A toy robot draws pictures with 64 small light diodes that shine up through a translucent cover. Without something between them, neighbouring dots run together.

Take the circuit board's top face, at the centre of the picture, as the datum:

- diodes in 8 rows of 8, 4.4 mm apart each way
- cover above, with a square recess in its underside: mouth 36.6 mm wide at 5.5 mm, ceiling 36.5 mm wide at 6.5 mm
- the board is screwed up toward the cover and must not be bent by this part
- a child's push of 110 N on the cover may reach it
- each dot should look bright and separate
- 50,000 a year

Each diode gets its own well. I mould the grid in opaque white ABS, so the walls stop light from crossing and throw it upward.

The wells are 3.2 mm across at the top and widen slightly toward the board, so the mould's 64 pins draw out. That leaves 1.2 mm between wells at the top and 1.0 mm at the board.

The height is 6.4 mm, 0.1 mm less than the room. The grid and the cover may each come out of the mould 0.05 mm off. With only 0.04 mm to spare, the grid could be 0.06 mm too tall and bend the board as it is screwed up. The top is 36.2 mm square, which leaves 0.15 mm a side at the recess's ceiling. Each width may be 0.1 mm off, so a 36.4 mm top could be 0.1 mm too wide for the ceiling and jam before it is home. At these sizes the grid always goes in, and the gap over the walls stays within 0.2 mm, so little light leaks. The recess still locates the grid, and it needs no fixing of its own. A 110 N push spread over about 790 mm² of wall is only 0.14 MPa.

The part in build123d (millimetres):

```python
"""Light grid."""

import math
from build123d import *

DRAFT = 1  # upright walls lean to leave the mould
LOW_DRAFT = 0.75  # on the tall walls
PANEL_TOP = 75.2
PANEL_SKIN = 1.2  # over the light dots
DOT_PITCH = 4.4
DOT_D = 3.2
DOTS = 8  # each way
GRID_W = 36.2  # at the top, 0.3 less than the recess's ceiling
DISPLAY_TOP = 67.5


def lean(height, angle=DRAFT):
    """How far a drafted wall leans over that height."""
    return abs(height) * math.tan(math.radians(angle))


ON_FLOOR = (Align.CENTER, Align.CENTER, Align.MIN)


def level(z):
    return Plane.XY.offset(z)


def prism(outline, root, tip, angle=DRAFT, mode=Mode.ADD):
    """Extrudes an outline from the height of its root, and drafts it so that it narrows toward its tip."""
    with BuildPart() as block:
        extrude(level(root) * outline, amount=tip - root, dir=(0, 0, 1))
        if angle:
            draft(block.faces() - block.faces().filter_by(Plane.XY), level(root), math.copysign(angle, tip - root))
    return add(block.part, mode=mode)


def bosses(places, d, root, tip, angle=DRAFT, mode=Mode.ADD):
    """Drafted rounds, d across at their tips."""
    radii = [d / 2 + lean(tip - root, angle), d / 2]
    with Locations(*[(x, y, min(root, tip)) for x, y in places]):
        Cone(*(radii if tip > root else radii[::-1]), abs(tip - root), align=ON_FLOOR, mode=mode)


def oblong(length, width, corner, at=(0, 0)):
    with BuildSketch() as outline:
        with Locations(at):
            RectangleRounded(length, width, corner)
    return outline.sketch


def dot_places():
    return [((column - (DOTS - 1) / 2) * DOT_PITCH, (row - (DOTS - 1) / 2) * DOT_PITCH) for row in range(DOTS) for column in range(DOTS)]


height = PANEL_TOP - PANEL_SKIN - DISPLAY_TOP - 0.1  # the grid and the cover may each be 0.05 off
with BuildPart() as grid:
    prism(oblong(GRID_W + 2 * lean(height, LOW_DRAFT), GRID_W + 2 * lean(height, LOW_DRAFT), 1.8), 0, height, LOW_DRAFT)
    bosses(dot_places(), DOT_D, 0, height, LOW_DRAFT, Mode.SUBTRACT)

result = grid.part
```
